- Closes the oil-filled gear case at the back of a robot's forearm and carries the rear ends of two gear shafts. Weight here loads the shoulder.
- Datum: the axis of a hollow tube that passes through; (y, z) in mm, depths behind the joint face.
- Tube: 100 across, sealed by a 120 × 12 ring at 50 to 62 deep.
- Shaft A at (148, −40): its bearing sits 0.2 off centre in a 62 mm holder, 44 to 68 deep, with an 88 mm flange outside. The holder's axis lies 0.2 below the shaft's, square to the line from the tube. The holder is turned to set gear play with the case shut, and must lock every 5°. Its flange has 24 holes for M4 on a 76 mm circle. Load 12 kN.
- Shaft B at (206, 44): bearing 40 × 12, from 44 deep, with 0.4 end float.
- Gears reach 41 deep.
- Case: its opening wraps circles of radius 137 about the tube, 93 about shaft A, 72 about shaft B and 76 about (220, −31), with a 20 mm rim. Nine M8 threads around the rim, and two 8 mm dowels at (−130, 69) and (306, −31).
- On the back: a plastic liner for the tube, held by three M5 screws on a 136 mm circle, one of them at the top, and a cable clamp, held by two M6 screws at (±16, −95).
- Oil must be filled and drained here.
- 300 a year.

Weight at the elbow costs shoulder torque, so the cover is aluminium, sand-cast for its irregular outline. The loads allow it: 12 kN on a 62 mm seat with about 17 mm of bearing length is 11 MPa.

The back is 26 mm thick because the holder's seat needs 24 mm of depth. The rim is 20 mm wide and takes the M8 screws.

Both shaft seats and the dowel seats are bored from the joint side in one set-up, which keeps the shafts in line with the case. One dowel enters a round hole. The other enters a slot that points at the first, so small errors in their distance don't jam the cover.

Nine M4 threads around the holder meet its 24 holes in threes at every 5°. The 40 mm seat is 12.4 mm deep to give shaft B its float. Two M20 × 1.5 ports serve for filling and draining.

The model, in build123d:

```python
"""Gear cover. The tube's axis lies at y = 0, z = 280, the joint face at x = -322 and the back at x = -392.
ARM_HOUSING_CUTS are those of the case; only GEAR_COVER_CUTS are made here."""

import math
from collections import namedtuple
from build123d import *

CRANK_ARM = 500
TUBE_RISE = 280
FRAME = Location()
DRAFT, STOCK = 1.2, 3  # sand castings: degrees, and metal left on faces to be machined
FIRM = 0.03
SNUG = 0.01
FLOAT = 0.02  # on the width of a dowel's slot
PITCH = {3: 0.5, 4: 0.7, 5: 0.8, 6: 1, 8: 1.25, 10: 1.5, 12: 1.75, 16: 2}
CLEAR = {3: 3.4, 4: 4.5, 5: 5.5, 6: 6.6, 8: 9, 10: 11, 12: 13.5, 16: 17.5}
LARGEST_DRILL = 25
DOWEL_TRAVEL = 0.5  # each way, of a dowel in its slot
TOOLING_HOLE = 9  # castings are screwed to the machine's table through these


def polar(r, angle, about=(0, 0)):
    return about[0] + r * math.cos(math.radians(angle)), about[1] + r * math.sin(math.radians(angle))


def ring(r, count, about=(0, 0), first=None):
    return [polar(r, (180 / count if first is None else first) + 360 * k / count, about) for k in range(count)]


def grid(us, vs):
    return [(u, v) for u in us for v in vs]


def disc(d, at=(0, 0)):
    return [(*at, d / 2)]


def grown(outline, by):
    return [(u, v, r + by) for u, v, r in outline]


def oblong(u0, u1, v0, v1, r):
    return [(u0 + r, v0 + r, r), (u1 - r, v0 + r, r), (u1 - r, v1 - r, r), (u0 + r, v1 - r, r)]


def spans(outline):
    """For each circle: its radius, the start, middle and end of its arc, and the end of the tangent that follows."""
    pairs = list(zip(outline, outline[1:] + outline[:1]))
    normals = [math.degrees(math.atan2(b[1] - a[1], b[0] - a[0]) - math.acos((a[2] - b[2]) / math.dist(a[:2], b[:2]))) for a, b in pairs]
    for (a, b), enter, leave in zip(pairs, normals[-1:] + normals, normals):
        turn = (leave - enter) % 360 if a[2] > 0 else -((enter - leave) % 360)
        yield a[2], polar(a[2], enter, a), polar(a[2], enter + turn / 2, a), polar(a[2], leave, a), polar(b[2], leave, b)


def sketch(outline):
    if len(outline) == 1:
        return Face(Wire.make_circle(outline[0][2], Plane(origin=outline[0][:2])))
    edges = []
    for r, start, middle, end, onward in spans(outline):
        edges += [Edge.make_three_point_arc(start, middle, end)] if r else []
        edges.append(Edge.make_line(end, onward))
    return Face(Wire(edges))


def plane(axis, level):
    return {"X": Plane.YZ.offset(level), "Y": Plane.XZ.offset(-level), "Z": Plane.XY.offset(level)}[axis]


def sense(side):
    return 1 if side[0] == "+" else -1


def on(frame, side, level, at=(0, 0), spin=0):
    """A place on a face of a link: its z points out of that side."""
    face = plane(side[1], level)
    out = [sense(side) * (axis == side[1]) for axis in "XYZ"]
    return frame * Plane(face.from_local_coords(at), face.x_dir, out).location * Rot(0, 0, spin)


def block(axis, outline, start, end, edge=0, draft=0):
    """An outline extruded along an axis, with draft, and its far edge rounded."""
    with BuildPart(mode=Mode.PRIVATE) as part:
        extrude(sketch(outline), abs(end - start), taper=draft)
        if edge:
            fillet(part.faces().sort_by(Axis.Z)[-1].edges(), edge)
    solid = part.solid() if (end > start) != (axis == "Y") else part.solid().mirror(Plane.XY)
    return solid.moved(plane(axis, start).location)


def spun(points, at=Location()):
    """A half section of points (r, z), revolved."""
    return Solid.revolve(Face(Wire.make_polygon([(r, 0, z) for r, z in points])), 360, Axis.Z).moved(at)


Milled = namedtuple("Milled", "what side outline floor top lead", defaults=[0])
Drilled = namedtuple("Drilled", "what side level spots d depth thread pitch thread_depth reamed cone", defaults=[0, 0, 0, False, 0.36])


def faced(what, side, outline, level, stock=STOCK + 1):
    return Milled(what, side, outline, level, level + sense(side) * stock)


def bored(what, side, d, at, top, floor, lead=1):
    return Milled(what, side, disc(d, at), floor, top, lead)


def lead_in(side, d, at, top):
    """The chamfer at the far mouth of a bore that is cut from the other side."""
    return bored("far mouth", side, d, at, top, top - sense(side) * 6)


def tapped(what, side, level, spots, m, depth, pitch=None, drill_depth=None):
    pitch = pitch or PITCH[m]
    return Drilled(what, side, level, spots, round(m - pitch + 0.001, 1), drill_depth or depth + 2 * pitch, m, pitch, depth)


def reamed(what, side, level, spots, d, depth):
    return Drilled(what, side, level, spots, d, depth, reamed=True)


def dowel_seats(side, level, spots, d, depth):
    """In the piece that goes on over two dowels: a reamed hole locates it, and a slot that points at the hole clocks it"""
    hole, slot = spots
    toward = math.degrees(math.atan2(hole[1] - slot[1], hole[0] - slot[0]))
    ends = [(*polar(s * DOWEL_TRAVEL, toward, slot), (d + FLOAT) / 2) for s in (-1, 1)]
    return [reamed("dowel", side, level, [hole], d, depth), Milled("dowel slot", side, ends, level - sense(side) * depth, level)]


def calibration(side, level, at, d, depth):
    """Both links of an axis have one; a gauge pin that enters both fixes the angle at which the resolver is zeroed"""
    return reamed("calibration hole", side, level, [at], d, depth)


def cutters(feature):
    if isinstance(feature, Drilled):
        r, depth = feature.d / 2, feature.depth
        mouth = [(r, -feature.thread_depth), (feature.thread / 2, -feature.thread_depth), (feature.thread / 2, 1)] if feature.thread else [(r, 1)]
        return [spun([(0, -depth - feature.cone * r * (feature.d <= LARGEST_DRILL)), (r, -depth), *mouth, (0, 1)], on(FRAME, feature.side, feature.level, at)) for at in feature.spots]
    if feature.lead:
        (*at, r), depth, lead = feature.outline[0], abs(feature.top - feature.floor), feature.lead
        return [spun([(0, -depth), (r, -depth), (r, -lead), (r + lead + 0.2, 0.2), (0, 0.2)], on(FRAME, feature.side, feature.top, tuple(at)))]
    return [block(feature.side[1], feature.outline, feature.floor, feature.top)]


def cut(*solids):
    add(list(solids), mode=Mode.SUBTRACT, clean=False)


def machine(features):
    if features:
        cut(*[solid for feature in features for solid in cutters(feature)])


Motor = namedtuple("Motor", "side length plate bolt square pilot shaft bore shank key draw_screw socket_z oring")
SMALL = Motor(110, 190, 12, 8, 46, 70, 28, 17, 30, 22, (5, 50), 28, 80)  # axes 4 to 6: 9 N m, 24 N m peak


def motor_bolts(motor, about=(0, 0)):
    return ring(motor.square * math.sqrt(2), 4, about)


Bearing = namedtuple("Bearing", "kind bore outside width")
BEARINGS = {"6316": Bearing("ball", 80, 170, 39), "6216": Bearing("ball", 80, 140, 26), "6012": Bearing("ball", 60, 95, 18),
            "6204": Bearing("ball", 20, 47, 14), "6203": Bearing("ball", 17, 40, 12), "61830": Bearing("ball", 150, 190, 20),
            "NJ205": Bearing("cylindrical roller", 25, 52, 15), "NJ203": Bearing("cylindrical roller", 17, 40, 12),
            "30214": Bearing("taper roller", 70, 125, 26.25), "32026": Bearing("taper roller", 130, 200, 45),
            "32024": Bearing("taper roller", 120, 180, 38), "22210": Bearing("spherical roller", 50, 90, 23)}


def housing_bore(number):
    """N7: it grips the outer ring."""
    outside = BEARINGS[number].outside
    return outside - (FIRM if outside > 60 else SNUG)


Clamp = namedtuple("Clamp", "bore rise half tapped")
CLAMPS = {"Elbow clamp": Clamp(20, 25, 20, False), "Arm clamp": Clamp(20, 60, 20, True), "Tube clamp": Clamp(12, 45, 16, False), "Deck clamp": Clamp(31, 75, 26, False),
          "Wrist clamp": Clamp(12, 52, 16, True), "Hose clamp": Clamp(38.5, 38, 28, False), "Hose guide": Clamp(48, 58, 29, False), "Spar clamp": Clamp(25, 20, 18, False)}


def clamp_top(clamp):
    return int(clamp.rise + clamp.bore / 2 + 5)


def clamp_screws(clamp):
    spots = [(-clamp.half, 0), (clamp.half, 0)]
    return tapped("screws", "-Z", 0, spots, 6, 18) if clamp.tapped else Drilled("screws", "-Z", 0, spots, CLEAR[6], clamp_top(clamp))


def shifted(spots, by):
    return [(u + by[0], v + by[1]) for u, v in spots]


PIN_AT = (-CRANK_ARM, 0)
CLEVIS_OUT = 56
THRUST_FACE = -30
PIN_HEAD = 62
PIN_D = 50


def clevis_cuts():
    return [faced("clevis", "+Y", disc(136, PIN_AT), CLEVIS_OUT, 8),
            bored("pin head", "+Y", PIN_HEAD, PIN_AT, CLEVIS_OUT, THRUST_FACE),
            bored("pin tip", "+Y", PIN_D, PIN_AT, THRUST_FACE, -CLEVIS_OUT - 1, 0)]


LUG_IN, LUG_OUT = 60, 125
BARREL_R, BARREL_FRONT, CASE_FRONT, MOTOR_4_SEAT, CASE_FLOOR, CASE_JOINT, COVER_FLOOR, COVER_BACK = 125, 70, -236, -246, -272, -322, -366, -392
FRONT_CUP, REAR_CUP = 5, -237
GAUGE_4 = (111, 0)  # about the tube
PINION_TEETH, WHEEL_TEETH, MODULES, MESH_WAYS = 17, 85, (3, 2, 1.5), (-15, 55, -80)  # three stages of 5 : 1
TUBE_AT = (0, TUBE_RISE)
SHAFT_A = polar(MODULES[0] * (PINION_TEETH + WHEEL_TEETH) / 2, MESH_WAYS[0], TUBE_AT)
SHAFT_B = polar(MODULES[1] * (PINION_TEETH + WHEEL_TEETH) / 2, MESH_WAYS[1], SHAFT_A)
MOTOR_4_AT = polar(MODULES[2] * (PINION_TEETH + WHEEL_TEETH) / 2, MESH_WAYS[2], SHAFT_B)
ECCENTRICITY = 0.2
ECCENTRIC_D = 62
ECCENTRIC_FLANGE = 88
ECCENTRIC_SCREW_R = 38
END_FLOAT = 0.4  # of each countershaft, between the ribs of its two roller bearings
ECCENTRIC_AT, COVER_SPOT_FACE = polar(ECCENTRICITY, MESH_WAYS[0] - 90, SHAFT_A), COVER_BACK + 2
ECCENTRIC_TAPS = ring(ECCENTRIC_SCREW_R, 9, ECCENTRIC_AT, 0)
SLEEVE_END = 21
GEAR_ROOM = [(*TUBE_AT, 137), (*SHAFT_A, 93), (*MOTOR_4_AT, 76), (*SHAFT_B, 72)]
CASE_SCREWS, CASE_NOTCHES = ([polar(r + out, a, (u, v)) for (u, v, r), angles in zip(GEAR_ROOM, ((85, 130, 175, 220, 262), (-80,), (-35,), (15, 80))) for a in angles] for out in (10, 24))
CASE_DOWELS = [polar(147, 152, TUBE_AT), polar(86, 0, MOTOR_4_AT)]
CASE_HOLES = [(150, 372), (250, 352), (200, 378), (155, 335), (145, 168), (185, 175)]
ELBOW_CLAMP_Z, ELBOW_CLAMP_SEAT = 55, -CLAMPS["Elbow clamp"].rise
PAD_TOP, REAR_FEET, FRONT_FEET = 414, grid((-180,), (-28, 28)), grid((-22,), (-28, 28))
SIDE_SCREWS = [(-150, 135), (-20, 128)]
ARM_HOUSING_CUTS = [
    faced("cover joint", "-X", grown(GEAR_ROOM, 24), CASE_JOINT),
    bored("rear tube bearing", "-X", housing_bore("32024"), TUBE_AT, CASE_FLOOR, REAR_CUP),
    bored("eccentric sleeve", "-X", ECCENTRIC_D, ECCENTRIC_AT, CASE_FLOOR, CASE_FLOOR + SLEEVE_END),
    bored("middle pinion bearing", "-X", housing_bore("NJ203"), SHAFT_B, CASE_FLOOR, CASE_FLOOR + 12),
    bored("motor pilot", "-X", SMALL.pilot, MOTOR_4_AT, CASE_FLOOR, CASE_FRONT),
    tapped("cover screws", "-X", CASE_JOINT, CASE_SCREWS, 8, 20),
    reamed("dowels", "-X", CASE_JOINT, CASE_DOWELS, 8, 12),
    faced("nose", "+X", disc(2 * BARREL_R + 16, TUBE_AT), BARREL_FRONT),
    bored("front tube bearing", "+X", housing_bore("32026"), TUBE_AT, BARREL_FRONT, FRONT_CUP),
    faced("motor seat", "+X", oblong(MOTOR_4_AT[0] - 58, MOTOR_4_AT[0] + 58, MOTOR_4_AT[1] - 58, MOTOR_4_AT[1] + 58, 14), MOTOR_4_SEAT, 10),
    tapped("motor bolts", "+X", MOTOR_4_SEAT, motor_bolts(SMALL, MOTOR_4_AT), 8, 16),
    faced("clevis", "-Y", disc(136, PIN_AT), -CLEVIS_OUT, 8),
    *[feature for side, s in (("-Y", -1), ("+Y", 1)) for feature in (
        faced("elbow lug", side, disc(200), s * LUG_OUT),
        bored("shaft socket", side, 70, (0, 0), s * LUG_OUT, s * (LUG_IN - 2)))],
    *[faced("spacer seat", "-Y", disc(26, at), -LUG_OUT) for at in SIDE_SCREWS],
    tapped("side bracket screws", "-Y", -LUG_OUT, SIDE_SCREWS, 8, 18),
    *clevis_cuts(),
    faced("clamp seat", "+X", oblong(-34, 34, ELBOW_CLAMP_Z - 20, ELBOW_CLAMP_Z + 20, 7), ELBOW_CLAMP_SEAT),
    tapped("clamp screws", "+X", ELBOW_CLAMP_SEAT, shifted(clamp_screws(CLAMPS["Elbow clamp"]).spots, (0, ELBOW_CLAMP_Z)), 6, 14),
    *[faced("dress pack pad", "+Z", oblong(x - 24, x + 24, -75, 75, 12), PAD_TOP, 6) for x, _ in (REAR_FEET[0], FRONT_FEET[0])],
    calibration("+X", BARREL_FRONT, *shifted([GAUGE_4], TUBE_AT), 6, 12),
    tapped("dress pack screws", "+Z", PAD_TOP, REAR_FEET + FRONT_FEET, 8, 16),
    tapped("tooling holes, later plugged", "-X", CASE_FLOOR, CASE_HOLES, 8, 38, 1),
    *[Drilled("tooling holes", side, sense(side) * (LUG_OUT + 2), grid((-185, -110, -85, -60, 25), (125,)) + grid((-145, -115, -85), (88,)), TOOLING_HOLE, 36) for side in ("+Y", "-Y")],
]
CASE_SCREW_SEAT, REAR_SEAL, TUBE_CLAMP_Z, COVER_PLUGS = -356, -372, 185, [(75, 365), (70, 185)]
TUBE_CLAMP_SCREWS = [(-16, TUBE_CLAMP_Z), (16, TUBE_CLAMP_Z)]
COVER_HOLES, LINER_SCREWS = [(-95, 280), (255, 250)], ring(68, 3, first=90)
GEAR_COVER_CUTS = [
    faced("joint", "+X", grown(GEAR_ROOM, 24), CASE_JOINT),
    bored("eccentric cap", "+X", ECCENTRIC_D, ECCENTRIC_AT, COVER_FLOOR, COVER_SPOT_FACE - 1),
    faced("cap seat", "-X", disc(ECCENTRIC_FLANGE + 2, ECCENTRIC_AT), COVER_SPOT_FACE),
    lead_in("-X", ECCENTRIC_D, ECCENTRIC_AT, COVER_SPOT_FACE),
    tapped("cap screws", "-X", COVER_SPOT_FACE, ECCENTRIC_TAPS, 4, 12),
    bored("middle pinion bearing", "+X", housing_bore("NJ203"), SHAFT_B, COVER_FLOOR, COVER_FLOOR - 12 - END_FLOAT),
    *dowel_seats("+X", CASE_JOINT, CASE_DOWELS[::-1], 8, 12),
    bored("seal seat", "-X", 120, TUBE_AT, COVER_BACK, REAR_SEAL),
    *[Milled("screw seat", "-X", [(*at, 7.5), (*out, 7.5)], CASE_SCREW_SEAT, COVER_BACK) for at, out in zip(CASE_SCREWS, CASE_NOTCHES)],
    Drilled("screws", "+X", CASE_JOINT, CASE_SCREWS, CLEAR[8], CASE_JOINT - CASE_SCREW_SEAT + 1),
    tapped("clamp screws", "-X", COVER_BACK, TUBE_CLAMP_SCREWS, 6, 14),
    tapped("liner screws", "-X", COVER_BACK, shifted(LINER_SCREWS, TUBE_AT), 5, 12),
    *[faced("gate" if at == COVER_PLUGS[0] else "plug seat", "-X", disc(32, at), COVER_SPOT_FACE, 5) for at in COVER_PLUGS],
    tapped("oil plugs", "-X", COVER_SPOT_FACE, COVER_PLUGS, 20, 18, 1.5, 28),
    tapped("tooling holes, later plugged", "-X", COVER_BACK, COVER_HOLES, 8, 30),
]
for seat, side, cuts in ((CASE_FLOOR, "-X", ARM_HOUSING_CUTS), (COVER_FLOOR, "+X", GEAR_COVER_CUTS)):  # only the outer rings touch
    cuts.append(bored("bearing relief", side, 34, SHAFT_B, seat - sense(side) * 12, seat - sense(side) * 14, 0))


def gear_cover_body():
    return block("X", grown(GEAR_ROOM, 20), CASE_JOINT + STOCK, COVER_BACK, 22, DRAFT)


def gear_cover_cores():
    with BuildPart() as room:
        add([block("X", GEAR_ROOM, CASE_JOINT + STOCK, end, 4, DRAFT) for end in (COVER_FLOOR, CASE_JOINT + 30)])
        add([block("X", hole, CASE_JOINT, COVER_BACK - 25, 0, DRAFT) for hole in (disc(112, TUBE_AT), disc(ECCENTRIC_D - STOCK, ECCENTRIC_AT))])
    return [room.part]


with BuildPart() as cover:
    add(gear_cover_body())
    cut(*gear_cover_cores())
    machine(GEAR_COVER_CUTS)

result = cover.part
```
